Supplied loose with each robot reducer, 5,000 a year, this piece goes on a servo motor's shaft, 28 mm across and 50 mm long, with an 8 mm key and an M8 thread in its end. Heights run from the shaft's shoulder: it reaches up a 47 mm passage, part of whose wall orbits by 1.8 mm, to three gears of 68 teeth, module 1.25, 20 degrees and profile shift −0.25, which stand from 103 to 113 mm with their axes 52.5 mm from its own, and it must turn them 4.25 times slower. It carries 11.5 N m at 2,565 rpm and 57 N m in an emergency, and the fitter pushes it into mesh from below without seeing the teeth.

The ratio gives 68 / 4.25 = 16 teeth. A shift of +0.25 avoids undercut at that count and balances the gears' −0.25. The tips are 23.1 mm across, smaller than the motor shaft, so the teeth must stand beyond the shaft's end, on a neck.

It is 16MnCr5, turned from bar, slotted for the key, hobbed from solid, case-hardened at the teeth and ground. The 42 mm body leaves 2.5 mm to the passage wall, 0.7 mm where that orbits, and 3.2 mm of steel at the keyway's corners. A cross hole at 46 mm gives the keyway a place to end.

The teeth have full depth from 100 to 115 mm, so the 10 mm gears stay covered if the motor sits a little high or low. Below that they fade into the neck along the hob's arc. A 9 mm hole runs through for an M8 bolt into the shaft, and at least 3.2 mm of steel remains between it and the tooth roots. A 0.3 mm chamfer breaks the leading end.

The model, in build123d:

```python
"""Input gear."""

from math import acos, cos, degrees, radians, sin, tan
from build123d import *

MODULE = 1.25
INPUT_TEETH = 16
SHIFT = 0.25
BACKLASH = 0.07
PINION = (INPUT_TEETH, SHIFT, 20, BACKLASH)
PINION_D = MODULE * (INPUT_TEETH + 2 + 2 * SHIFT)
INPUT_LENGTH, BODY_D, BODY_TOP, COLLAR_D, COLLAR_TOP, CONE_TOP, TEETH_BOTTOM = 115, 42, 61, 40, 73, 82, 100
RUN_OUT_D = 50  # the hob's arc, where the teeth fade into the neck
DRAW_HOLE, DRAW_MOUTH = 9, 11  # for an M8 bolt into the motor shaft
MOTOR_BORE, MOTOR_DEPTH, KEY_W, KEY_TO = 28, 52, 8, 17.3  # H7 on a servo motor's shaft, key DIN 6885
CROSS_HOLE_Z = 46  # the keyway runs out into it; the motor's own shaft seal keeps the grease
INPUT_OUTLINE = [
    (MOTOR_BORE, 0, 0.8), (BODY_D, 0, 0.8), (BODY_D, BODY_TOP, 0), (COLLAR_D, BODY_TOP + 1, 0), (COLLAR_D, COLLAR_TOP, 0),
    (PINION_D, CONE_TOP, 0), (PINION_D, INPUT_LENGTH, 0.3), (DRAW_MOUTH, INPUT_LENGTH, 0), (DRAW_HOLE, INPUT_LENGTH - 1.7, 0),
    (DRAW_HOLE, MOTOR_DEPTH, 0), (MOTOR_BORE, MOTOR_DEPTH, 0)]


def polar(r, angle):
    return r * cos(radians(angle)), r * sin(radians(angle))


def chamfered(outline):
    """The outline's points as (radius, height), with its chamfers cut."""
    corners, points = [Vector(d / 2, z) for d, z, _ in outline], []
    for k, (corner, (*_, size)) in enumerate(zip(corners, outline)):
        neighbours = corners[k - 1], corners[(k + 1) % len(corners)]
        points += [corner + (n - corner).normalized() * size for n in neighbours] if size else [corner]
    return [(p.X, p.Y) for p in points]


def half_section(outline):
    with BuildSketch(Plane.XZ) as section:
        Polygon(*chamfered(outline), align=None)
    return section.sketch


def root_radius(gear):
    teeth, shift, *_ = gear
    return MODULE * (teeth / 2 + shift - 1.25)


def base_radius(gear):
    teeth, _, angle, _ = gear
    return MODULE * teeth / 2 * cos(radians(angle))


def flank(gear, radii):
    """Points on the involute flank, on the -y side of the gap that lies on +x."""
    teeth, shift, angle, thinning = gear[0], gear[1], radians(gear[2]), gear[3]
    half_gap = 90 / teeth - degrees((2 * shift * tan(angle) - thinning / MODULE) / teeth)
    roll = [acos(min(1, base_radius(gear) / r)) for r in radii]
    return [polar(r, -half_gap - degrees(tan(a) - a - tan(angle) + angle)) for r, a in zip(radii, roll)]


def tooth_gap(gear, tip_d):
    """One gap between two teeth, on +x."""
    root = root_radius(gear)
    start, end = max(root, base_radius(gear)), tip_d / 2 + 0.2
    low = flank(gear, [root, start, (start + end) / 2, end])
    high = [(x, -y) for x, y in low]
    with BuildSketch() as gap:
        with BuildLine():
            for side in (low, high):
                ThreePointArc(*side[1:])
                if start > root:
                    Line(*side[:2])
            Line(low[0], high[0])
            Line(low[-1], high[-1])
        make_face()
    return gap.sketch


section = tooth_gap(PINION, PINION_D).moved(Pos(Z=TEETH_BOTTOM))
with BuildPart() as gap:
    extrude(section, INPUT_LENGTH - TEETH_BOTTOM, dir=(0, 0, 1))
    revolve(section, Axis((root_radius(PINION) + RUN_OUT_D / 2, 0, TEETH_BOTTOM), (0, -1, 0)), 40)
with BuildPart() as shaft:
    revolve(half_section(INPUT_OUTLINE), Axis.Z)
    with PolarLocations(0, INPUT_TEETH):
        add(gap.part, mode=Mode.SUBTRACT)
    Box(KEY_TO, KEY_W, CROSS_HOLE_Z, align=(Align.MIN, Align.CENTER, Align.MIN), mode=Mode.SUBTRACT)
    with BuildSketch(Plane.YZ):
        with Locations((0, CROSS_HOLE_Z)):
            Circle(KEY_W / 2)
    extrude(amount=BODY_D / 2, mode=Mode.SUBTRACT)

result = shaft.part
```
